A small data logger hangs under the side plate of a hand exoskeleton. This is the half of its case that is fixed to the plate. Datum: the case's centre, z = 0 on the plate, z pointing away from it.

- Plate: M2.5 threads at (-11, 1) and (8.5, 1). Its edges run at y = -2.5 and y = 10, so both ends of the case overhang.
- Circuit board: 28 x 45 x 1 mm, underside at z = 5. Its own M2.5 screws are at (-10.3, 18.3) and (10.3, -18.3).
- Cover: 32 x 48 mm outside, 5 mm corners, 1 mm walls, starting at z = 1.8. Its M2 screws pass through the board at (10.3, 18.3) and (-10.3, -18.3) and end at z = 2. Its walls are notched from the rim up past the board: 8.3 mm wide in the middle of the -y end for a USB socket, 8.85 mm at y = 9 on the +x side and 9 mm at y = 7.5 on the -x side. It is taken off weekly and must bear a 50 N pull on its sides.
- A 2.5 mm sensor lead with a rubber sheath runs along x at y = 27, z = 4, and must be held without tools.
- Light, since it is worn on the arm.
- 20 a year.

Bosses, lips and cable clips on one thin floor would suit a mould, but at 20 a year I print it in nylon powder, which is also tough enough for the clips.

The floor is 1.8 mm, thinned to 1.1 in the middle to save mass, but left full round the two countersunk screws. Four bosses carry the board at z = 5. Since the cover comes off every week, threads cut in nylon would wear out, so the bosses are bored for threaded inserts: 3.5 mm for the board's screws, 3 mm for the cover's. The board keeps its own two screws and stays put when the cover is off.

Lips 1 mm thick stand 2.6 mm high inside the cover's walls with 0.2 mm of play. They stiffen the floor, locate the cover and back its walls against a side pull. The two end lips are 20 mm long. At 8 mm, the one at the -y end would stand wholly behind the 8.3 mm USB notch and touch no wall, and 50 N halfway up the other would bend it with 49 MPa, about all that printed nylon takes. At 20 mm, the first meets 5.85 mm of wall on each side of the notch, and neither sees more than 33 MPa.

Outside, two clips have a 2.3 mm bore and a 1.7 mm mouth. Their jaws are 1.55 mm thick and rise only 3.35 mm above the bore's foot, so opening by 0.4 mm each would strain them by 8%, more than nylon springs back from. It is the lead's rubber sheath that gives as it is pressed in, and the bore then grips it.

The part in CadQuery (millimetres):

```python
"""Logger base. Carries the board on four bosses, two for its own screws and two for the cover's. Lips locate the cover and stiffen the floor; two clips outside grip the sensor's lead."""

import cadquery as cq

CLOSE = {2.5: 2.7, 3: 3.2}
CASE_W = 32
CASE_L = 48
CASE_R = 5
CASE_WALL = 1
BASE_T = 1.8
BOSS_D = 7
INSERT_D = 3.5
COVER_BOSS_D = 6
COVER_INSERT_D = 3
BOARD_Z = 5
BOARD_R = 3
BASE_SCREWS, BASE_RECESS = [(-11, 1), (8.5, 1)], (24, 41, 0.7)
CORNER = (10.3, 18.3)
BOARD_SCREWS = [(-CORNER[0], CORNER[1]), (CORNER[0], -CORNER[1])]
COVER_SCREWS = [CORNER, (-CORNER[0], -CORNER[1])]
LIP_T, LIP_H, LIP_PLAY, SIDE_LIP_L, END_LIP_L = 1, 2.6, 0.2, 33, 20  # the end lips reach past the cover's USB notch
LEAD_D, CLIP_X, CLIP_Y, CLIP_Z = 2.5, (-10, 10), 27, 4
SUNK_HEAD = {2.5: (5.6, 1.5), 3: (6.7, 2), 4: (9, 2.5)}  # ISO 10642: across, key

inset = CASE_WALL + LIP_PLAY
floor = cq.Workplane("XY", origin=(0, 0, BASE_T))
top = cq.Workplane("XY", origin=(0, 0, BOARD_Z))

base = cq.Workplane("XY").rect(CASE_W, CASE_L).extrude(BASE_T).edges("|Z").fillet(CASE_R)

recess = (
    floor.rect(*BASE_RECESS[:2]).extrude(-BASE_RECESS[2])
    .edges("|Z").fillet(BOARD_R)
    .cut(floor.pushPoints(BASE_SCREWS).circle(BOSS_D / 2 + 0.5).extrude(-BASE_RECESS[2]))
)
base = base.cut(recess)

side_x = CASE_W / 2 - inset - LIP_T / 2
end_y = CASE_L / 2 - inset - LIP_T / 2
base = base.union(floor.pushPoints([(-side_x, 0), (side_x, 0)]).rect(LIP_T, SIDE_LIP_L).extrude(LIP_H))
base = base.union(floor.pushPoints([(0, -end_y), (0, end_y)]).rect(END_LIP_L, LIP_T).extrude(LIP_H))

for places, across in ((BOARD_SCREWS, BOSS_D), (COVER_SCREWS, COVER_BOSS_D)):
    base = base.union(cq.Workplane("XY").pushPoints(places).circle(across / 2).extrude(BOARD_Z))

clip = (
    cq.Workplane("YZ")
    .center(CLIP_Y, 0)
    .rect(5.4, 2 * (CLIP_Z + 2.2))
    .extrude(2, both=True)
    .intersect(cq.Workplane("XY", origin=(0, CLIP_Y, 0)).box(4, 5.4, CLIP_Z + 2.2, centered=(True, True, False)))
    .cut(cq.Workplane("YZ").center(CLIP_Y, CLIP_Z).circle((LEAD_D - 0.2) / 2).extrude(3, both=True))
    .cut(cq.Workplane("YZ").center(CLIP_Y, CLIP_Z + 1.5).rect(LEAD_D - 0.8, 3).extrude(3, both=True))
    .union(cq.Workplane("XY", origin=(0, CLIP_Y + 2.7 - 3.5, 0)).box(4, 7, BASE_T, centered=(True, True, False)))
)
for x in CLIP_X:
    base = base.union(clip.translate((x, 0, 0)))

base = base.copyWorkplane(top).pushPoints(BOARD_SCREWS).hole(INSERT_D)
base = base.copyWorkplane(top).pushPoints(COVER_SCREWS).hole(COVER_INSERT_D)
base = base.copyWorkplane(floor).pushPoints(BASE_SCREWS).cskHole(CLOSE[2.5], SUNK_HEAD[2.5][0], 90)

result = base
```
